Design the joint between the chassis and the right leg of a serving robot's tray frame. x is measured from the robot's middle, y to the rear and z from the top of the chassis plate.

- The plate takes M6 bolts at x 168 and 190, y -138 and -84. An M8 screw at (190, -108) goes on into a post below.
- The leg is an aluminium bar whose inner face stands upright at x 217. It leans back 8° and has M6 threads at z 28 (y -126.3 and -100.4) and z 56 (y -122.3 and -96.5).
- A guest pushing sideways at the screen with 100 N, shared by two legs, bends this joint with 50 Nm.
- Room: x 150 to 217, y -152 to -65, up to z 70 at the leg, under a cover that slopes down to about z 35 at x 150.
- Dry indoors, with occasional spills.
- 2,000 a year.

Two flat faces at right angles, one on the plate and one against the leg, make this an angle. I laser-cut and bend it from 6 mm S355, drill it in a jig and zinc-plate it.

The sideways push tries to open or close the angle. The weakest line is at x 190, where two 6.6 mm holes and one of 9 mm leave 55.8 of the 78 mm width. Its section is 55.8 x 6² / 6 = 335 mm³, so 50 Nm gives 149 MPa against a yield of 355 MPa. A 4 mm sheet would reach 336 MPa, with almost nothing in hand.

The horizontal leg is 60 mm long and the upright one 66 mm, enough for two rows of screws in each direction. The inside radius is 10 mm, which suits this thickness and steel. The upper holes follow the leaning bar, so the foot itself stays square. The front upper corner is cut off at 20 mm.

CAD program (OpenSCAD, mm):

```openscad
// Right foot. Here z is measured from the floor, and the top of the chassis plate lies at z 184.

$fn = 96;
eps = 0.1;

CLEAR_6 = 6.6;  // clearance holes, ISO 273 medium
CLEAR_8 = 9;
SIDES = [-1, 1];  // left and right, as seen from the front
LEAN = 8;
NECK_Y = -40;
NECK_Z = 1075;
INNER = 215;  // half of the room between the uprights
ARCH_D = 95;
MID = ARCH_D / 2;
LINER_T = 2;
TRAY_PITCH = 184;
UPPER_Z = 180;  // upper plate
UPPER_T = 4;
UPPER_TOP = UPPER_Z + UPPER_T;
POST_X = 190;
POST_Y = 108;
CORE_X = INNER + LINER_T;
FOOT_T = 6;
FOOT_R = 10;
FOOT_L = 60;
FOOT_H = 66;
FOOT_Y = [-150, -72];
FOOT_CHAMFER = 20;
FOOT_BOLTS = [for (x = [168, POST_X], y = [-138, -84]) [x, y]];
FOOT_LEVELS = [UPPER_TOP + 28, UPPER_TOP + 56];

// y of the arch's front face at height z.
function front_edge(z) = NECK_Y + (z - NECK_Z) * tan(LEAN);

// y of the two screws that stand side by side in an upright at height z.
function core_line(z) =
    [for (s = SIDES) front_edge(z) + MID / cos(LEAN) + s * TRAY_PITCH * tan(LEAN) / 2];

// Points of the quarter bend from angle a to angle b.
function arc(c, r, a, b, n = $fn / 4) =
    [for (i = [0:n]) let (w = a + (b - a) * i / n) c + r * [cos(w), sin(w)]];

// The section of a bent sheet: the outer corner lies at the origin, one leg runs
// along -x and the other along +y, r is the inside radius.
module bent(l, h, t, r) {
    c = [-(r + t), r + t];
    polygon(concat(
        [[-l, 0]],
        arc(c, r + t, -90, 0),
        [[0, h], [-t, h]],
        arc(c, r, 0, -90),
        [[-l, t]]
    ));
}

module right_foot() {
    top = UPPER_TOP + FOOT_H;
    difference() {
        translate([CORE_X, FOOT_Y[1], UPPER_TOP])
            rotate([90, 0, 0])
                linear_extrude(FOOT_Y[1] - FOOT_Y[0])
                    bent(FOOT_L, FOOT_H, FOOT_T, FOOT_R);

        // chamfer on the upright's front top corner
        translate([CORE_X - FOOT_T - eps, FOOT_Y[0], top])
            rotate([90, 0, 90])
                linear_extrude(FOOT_T + 2 * eps)
                    polygon([
                        [-eps, -FOOT_CHAMFER - eps],
                        [FOOT_CHAMFER + eps, eps],
                        [-eps, eps]
                    ]);

        for (p = FOOT_BOLTS)
            translate([p[0], p[1], UPPER_TOP - eps])
                cylinder(d = CLEAR_6, h = FOOT_T + 2 * eps);

        for (z = FOOT_LEVELS, y = core_line(z))
            translate([CORE_X - FOOT_T - eps, y, z])
                rotate([0, 90, 0])
                    cylinder(d = CLEAR_6, h = FOOT_T + 2 * eps);

        translate([POST_X, -POST_Y, UPPER_TOP - eps])
            cylinder(d = CLEAR_8, h = FOOT_T + 2 * eps);
    }
}

right_foot();
```
